One side of a welding robot's forearm carries an open belt drive that must be shut in against spatter, dust and fingers. Measure from the wrist axis, x toward the torch, z up, on the forearm's flat side face.

The face has seven M4 threads, 10 mm deep, at (-473, 27), (-304, 2), (-127, -16), (-94, 45), (-344, 76), (-461, 78) and (44, 0), and its edge runs 6 mm outside the line through them. One pulley turns on the wrist axis, the other at (-425, 50). Both are up to 36 mm across, and their hubs stand 15.7 mm off the face. To get between frame members, the arm allows 25 mm beyond the face here. The cover gets knocked against the work, comes off when the belt is serviced, and is sealed with a bead of sealant. 400 a year.

A long shallow lid, 575 mm from end to end, has to take knocks and hot spatter. A plastic shell would scar and melt, and a pressing tool isn't repaid at 400 a year. So it is sand cast in A356 aluminium.

It stands 21.5 mm off the face. Under a 4.5 mm roof that leaves 17 mm, 1.3 mm over the pulley hubs. The rim lies 5 mm outside the screws' line, so the forearm's face shows a 1 mm ledge all round and hides small casting errors. The rim is milled flat for the sealant.

Seven solid posts inside carry the screws. Their heads sit in 10.5 mm notches, 8 mm above the rim, so M4 × 16 screws reach 8 mm into the forearm and nothing stands out to catch. The sides lean in toward the top, which helps the pattern draw and lets the cover glance off the work. The roof has a shallow panel, sunk 0.6 mm, with a round boss over the wrist axis. The panel leaves 3.9 mm of metal; the border and the boss keep the full 4.5 mm.

The part in CadQuery (millimetres):

```python
"""Right cover. Its rim lies on z = 0, with the roof toward +z. x points to the torch and y up; x counts from the elbow, so the wrist axis is at x = 750, y = 0."""

import math
import cadquery as cq

J5_X = 750  # elbow to the wrist centre
DRAFT = math.tan(math.radians(1.5))


def tangents(pegs):
    """The straights of a cord laid anticlockwise round pegs (u, v, radius); a negative radius is a hollow."""
    runs = []
    for (u0, v0, r0), (u1, v1, r1) in zip(pegs, pegs[1:] + pegs[:1]):
        way = math.atan2(v1 - v0, u1 - u0) - math.acos((r0 - r1) / math.hypot(u1 - u0, v1 - v0))
        runs.append(((u0 + r0 * math.cos(way), v0 + r0 * math.sin(way)), (u1 + r1 * math.cos(way), v1 + r1 * math.sin(way))))
    return runs


def outline(pegs, z):
    """That cord as a closed wire of straights and arcs."""
    runs = tangents(pegs)
    cord = cq.Workplane("XY", origin=(0, 0, z)).moveTo(*runs[0][0])
    for (_, b), (c, _) in zip(runs, runs[1:] + runs[:1]):
        cord = cord.lineTo(*b).tangentArcPoint(c, relative=False)
    return cord.close().val()


def on_straight(pegs, index, share):
    (u0, v0), (u1, v1) = tangents(pegs)[index]
    return u0 + (u1 - u0) * share, v0 + (v1 - v0) * share


def grown(pegs, by):
    return [(u, v, r + by) for u, v, r in pegs]


def tapered(*levels):
    """A ruled loft through outlines (height, pegs)."""
    return cq.Workplane(obj=cq.Solid.makeLoft([outline(pegs, height) for height, pegs in levels], True))


CLEARANCE = {4: 4.5}
EDGE_BREAK, BRUSHED_EDGE = 0.5, 0.3  # on cut edges that a hand meets: milled, or brushed by hand where no mill or tumbler reaches

COVER_EDGE = [(246, 58, 22), (312, 42, 32), (640, -123, -100), (J5_X, 0, 49), (700, 125, -80), (392, -38, 120), (277, 58, 25)]
COVER_DEPTH = 21.5
COVER_WALL = 4.5
COVER_NOTCH_D = 10.5
SCREW_LINE = grown(COVER_EDGE, -5)
COVER_SCREWS = [on_straight(SCREW_LINE, *at) for at in ((0, 0.6), (1, 0.4), (1, 0.92), (4, 0.12), (4, 1), (5, 0.9))] + [(J5_X + 44, 0)]
GRIP = 8  # what the screws clamp

# hollow, with drafted posts left standing round the screws
depth = COVER_DEPTH - COVER_WALL
hollow = tapered(
    (-3, grown(COVER_EDGE, 0.5 - COVER_WALL)),
    (11, grown(COVER_EDGE, -COVER_WALL - 0.2)),
    (depth - 1.5, grown(COVER_EDGE, -COVER_WALL - 2.5)),
    (depth, grown(COVER_EDGE, -COVER_WALL - 8)),
)
post_height = COVER_DEPTH + 6
post = cq.Solid.makeCone(8.2, 8.2 + post_height * DRAFT, post_height + 1, cq.Vector(0, 0, -6))
posts = cq.Workplane("XY").pushPoints(COVER_SCREWS).eachpoint(lambda at: post.moved(at))
hollow = hollow.cut(posts)

# shell, with the edge break round its rim
bevel = EDGE_BREAK / (1 + 0.4 / 12)  # height at which the edge break runs into the drafted wall
cover = tapered(
    (0, grown(COVER_EDGE, -EDGE_BREAK)),
    (bevel, grown(COVER_EDGE, bevel - EDGE_BREAK)),
    (12, grown(COVER_EDGE, -0.4)),
    (19, grown(COVER_EDGE, -3.5)),
    (COVER_DEPTH, grown(COVER_EDGE, -10)),
).cut(hollow)

# sunk panel
panel = tapered(
    (COVER_DEPTH + 1 - 1.6, grown(COVER_EDGE, -16)),
    (COVER_DEPTH + 1, grown(COVER_EDGE, -16 + 1.6 * DRAFT)),
)
# with a round boss over the wrist's axis
boss = cq.Workplane("XY", origin=(J5_X, 0, COVER_DEPTH - 1)).circle(54 / 2).extrude(1)
cover = cover.cut(panel).union(boss)

# screws and screw seats
screws = cq.Workplane("XY", origin=(0, 0, -1)).pushPoints(COVER_SCREWS).circle(CLEARANCE[4] / 2).extrude(GRIP + 2)
seats = cq.Workplane("XY", origin=(0, 0, GRIP)).pushPoints(COVER_SCREWS).circle(COVER_NOTCH_D / 2).extrude(COVER_DEPTH - GRIP + 1)
cover = cover.cut(screws).cut(seats)

# brushed edges where the notches of the screw seats meet the skin
result = (
    cover.faces("%CYLINDER")
    .filter(lambda face: GRIP < face.Center().z < COVER_DEPTH - 1)
    .edges()
    .filter(lambda edge: edge.geomType() != "LINE" and edge.Center().z > GRIP + 1)
    .chamfer(BRUSHED_EDGE)
)
```
